The rod of a gas spring that helps to hold up a robot's arm pushes with up to 37 kN and swings some 60° either way about a fixed pin; this piece joins the two. From the pin's centre, the 55 mm rod has its shoulder at 88 mm and an M24 stub, 32 mm long, that points toward the pin. Round the pin goes a needle bearing of 62 mm outside diameter and 40 mm width, with a seal of 62 by 8 mm on each side of it, all carried by this piece, between fork cheeks 63 mm apart and above a sloping cast floor that comes to within 65.7 mm of the pin's centre. Dust and grease surround it, and the yearly need is 400.

Bearing and two seals add up to 40 + 2 × 8 = 56 mm, so that is the width. It leaves 3.5 mm to each cheek for side spacers. One through bore of 62 mm, slightly tight, takes all three. A seal is pressed in from each side, and a sharp mouth would shave its rubber, so both mouths have a 1 mm chamfer.

The spring only pushes, so the load goes from the rod's shoulder straight down the neck onto the pin. The shoulder presses the neck with 37,000 / 1,920 mm² = 19 MPa. The M24 thread, 38 mm deep, only keeps the rod in place, and some 9 mm of steel is left between its drilled end and the bore.

The neck is 76 mm wide, wider than the rod, and runs out into a round end of 60 mm radius, which clears the floor by over 5 mm and leaves 29 mm round the bore. At 400 a year a forging die wouldn't pay for so plain a shape. I mill it from C45 flat bar, bore and tap it, then tumble and blacken it.

CAD program (build123d, mm):

```python
"""Rod eye."""

import math
from collections import namedtuple
from build123d import *

CENTRE = (0, 0)
RUN_ON = 2
POINT = 140
Bore = namedtuple("Bore", "name side at d floor top cored lead keep", defaults=(0, 0, 0))  # cored: already open; keep: a spigot left standing
Holes = namedtuple("Holes", "name side at d top depth tap ream point frame", defaults=(False, False, POINT, Location()))  # tap: False, or the pitch; frame: of a slanted hole
PITCH = {3: 0.5, 4: 0.7, 5: 0.8, 6: 1, 8: 1.25, 10: 1.5, 12: 1.75, 16: 2, 20: 2.5, 24: 3}
TIGHT = 0.02


def tapped(name, side, at, size, top, depth):
    return Holes(name, side, at, size, top, depth, PITCH[size])


EYE_R = 60
EYE_WIDE = 56
EYE_NECK = 88
WAYS = {"+X": (1, 0, 0), "-X": (-1, 0, 0), "+Y": (0, 1, 0), "-Y": (0, -1, 0), "+Z": (0, 0, 1), "-Z": (0, 0, -1)}


def point(side, at, level):
    k = "XYZ".index(side[1])
    return (*at[:k], level, *at[k:])


def put(side, at, level, spin=0):
    """A place whose z points to that side."""
    return Plane(point(side, at, level), x_dir=(0, 1, 0) if side[1] == "X" else (1, 0, 0), z_dir=WAYS[side]).location * Rot(0, 0, spin)


def chamfered(corners):
    """The corners of a turned profile, with their chamfers drawn out."""
    out = []
    for before, (r, z, *size), after in zip(corners[-1:] + corners, corners, corners[1:] + corners):
        out += [(r + size[0] * (p[0] - r) / math.dist(p[:2], (r, z)), z + size[0] * (p[1] - z) / math.dist(p[:2], (r, z))) for p in (before, after)] if size else [(r, z)]
    return out


def outline(corners, plane=Plane.XY):
    """A polygon; a third number rounds that corner."""
    with BuildSketch(plane) as sketch:
        with BuildLine():
            Polyline(*[c[:2] for c in corners], close=True)
        make_face()
        for x, y, radius in (c for c in corners if len(c) > 2):
            fillet(sketch.vertices().sort_by_distance((x, y, 0))[0], radius)
    return sketch.sketch


def section(profile):
    return outline(chamfered(profile), Plane.XZ)


def cutter(cut):
    """What one tool takes away, about z from the feature's top."""
    r = cut.d / 2
    if isinstance(cut, Bore):
        deep = abs(cut.top - cut.floor)
        inner = [(cut.keep / 2 - 0.02, 1), (cut.keep / 2 - 0.02, -deep)] if cut.keep else [(0, 1), (0, -deep)]
        profile = inner + [(r, -deep)] + ([(r, -cut.lead), (r + cut.lead, 0), (r + cut.lead, 1)] if cut.lead else [(r, 1)])
    else:
        core, deep = (r - cut.tap / 2, cut.depth + RUN_ON * cut.tap) if cut.tap else (r, cut.depth)
        profile = [(0, 0.5), (0, -deep - core / math.tan(math.radians(cut.point / 2))), (core, -deep)] + ([(core, -cut.depth), (r, -cut.depth)] if cut.tap else []) + [(r, 0.5)]
    with BuildPart() as part:
        revolve(section(profile), Axis.Z)
    return part.part


def machine(cuts):
    """Takes the listed bores and holes out of the part that is being built."""
    for kind in (Bore, Holes):
        if tools := [(cut.frame if kind is Holes else Location()) * put(cut.side, at, cut.top, 13) * tool for cut in cuts if isinstance(cut, kind) for tool in [cutter(cut)] for at in cut.at]:
            add(tools, mode=Mode.SUBTRACT)


EYE_OUTLINE = [(-EYE_R, -EYE_R, EYE_R - 0.5), (EYE_R, -EYE_R, EYE_R - 0.5), (EYE_R, 14, 50), (38, EYE_NECK, 3), (-38, EYE_NECK, 3), (-EYE_R, 14, 50)]
EYE_SEAT = Bore("bearing seat", "+Z", [CENTRE], 62 - TIGHT, -EYE_WIDE / 2 - 1, EYE_WIDE / 2, 0, 1)  # cut from both sides, so that each mouth leads its seal in
EYE_CUTS = [EYE_SEAT, EYE_SEAT._replace(side="-Z", floor=EYE_WIDE / 2 + 1, top=-EYE_WIDE / 2), tapped("rod thread", "+Y", [CENTRE], 24, EYE_NECK, 38)]

with BuildPart() as eye:
    extrude(outline(EYE_OUTLINE), EYE_WIDE / 2, both=True)
    machine(EYE_CUTS)

result = eye.part
```
